A robot's base wears a glowing ring, made in two half circles. Your part is the half ring that holds the light strip and keeps the diffuser down. Sizes are in mm from the robot's vertical axis and the top of the aluminium deck (height 0).

The deck has M3 threads at radius 213, at 25, 90 and 155 degrees round each half. The diffuser's foot lies on the deck, 3 thick, from radius 230.5 outward. A groove in its top, 1.15 deep, runs from radius 233.35 to 236.65. Its upright wall starts at radius 240.3 and ends at height 18.

One adhesive strip, 1,400 long, 10 wide and 2 thick, runs round both halves and shines outward; it gives off 7 W in all. A door passes inside at radius 193.2. The cover's foot comes down to height 15 outside radius 237. Indoor use, no outside load. We need 4,000 a year.

One moulding can do both jobs: an upright wall for the strip and a shelf that clamps the diffuser. I choose ABS, injection moulded, with 2.5 mm walls.

The wall's outer face stands at 224.5 mm radius. A full turn there is 1,411 mm, so the 1,400 mm strip goes round once with a small gap for its leads. The strip's face then sits about 14 mm behind the diffuser, which lets the light spots blend.

The shelf starts at height 3, on top of the diffuser's foot, and reaches out to 236.5 mm. A lip 1 mm deep under its edge drops into the groove and holds the diffuser radially. Above the shelf, 11.5 mm of wall takes the 10 mm strip.

Three ears point inward to the deck's threads, with 3.4 mm holes. They end at 207 mm radius, well outside the door's path. The half ring stops 0.3 mm short of the joint plane.

CAD program (CadQuery, mm):

```python
"""LED carrier. The top of the deck, the brief's height 0, is at z = 241 here."""

import cadquery as cq

SEAM = 0.6
RING_Z = 241
RING_TOP = 259
CLEAR = {3: 3.4, 4: 4.5, 5: 5.5, 6: 6.6}
LED_R = 224.5
LED_WALL = 2.5
LED_EARS = (25, 90, 155)
LED_EAR_R = 213
LED_SHELF_Z, LED_LIP_R, LED_LIP_H = RING_Z + 3, (233.5, 236.5), 1  # the carrier's lip drops into the diffuser's groove

inner, outer, shelf = LED_R - LED_WALL, LED_LIP_R[1], LED_SHELF_Z
near, tip = LED_LIP_R[0], LED_SHELF_Z - LED_LIP_H

# radius, height
profile = [
    (inner, RING_Z),
    (LED_R, RING_Z),
    (LED_R, shelf),
    (near, shelf),
    (near + 0.1, tip),
    (outer - 0.1, tip),
    (outer, shelf),
    (outer, shelf + LED_WALL),
    (LED_R, shelf + LED_WALL),
    (LED_R - 0.1, RING_TOP - 1),
    (inner + 0.3, RING_TOP - 1),
]
carrier = cq.Workplane("XZ").polyline(profile).close().revolve(360, (0, 0, 0), (0, 1, 0))

half = cq.Workplane("XY", origin=(-300, -300, 200)).box(600, 300 + SEAM / 2, 100, centered=False)
carrier = carrier.cut(half)

ear = (
    cq.Workplane("XY", origin=(LED_EAR_R + 2, 0, RING_Z))
    .rect(16, 12)
    .extrude(LED_WALL)
    .edges("|Z")
    .fillet(1)
    .faces(">Z")
    .workplane(origin=(LED_EAR_R, 0, 0))
    .hole(CLEAR[3])
)
for a in LED_EARS:
    carrier = carrier.union(ear.rotate((0, 0, 0), (0, 0, 1), a))

result = carrier
```
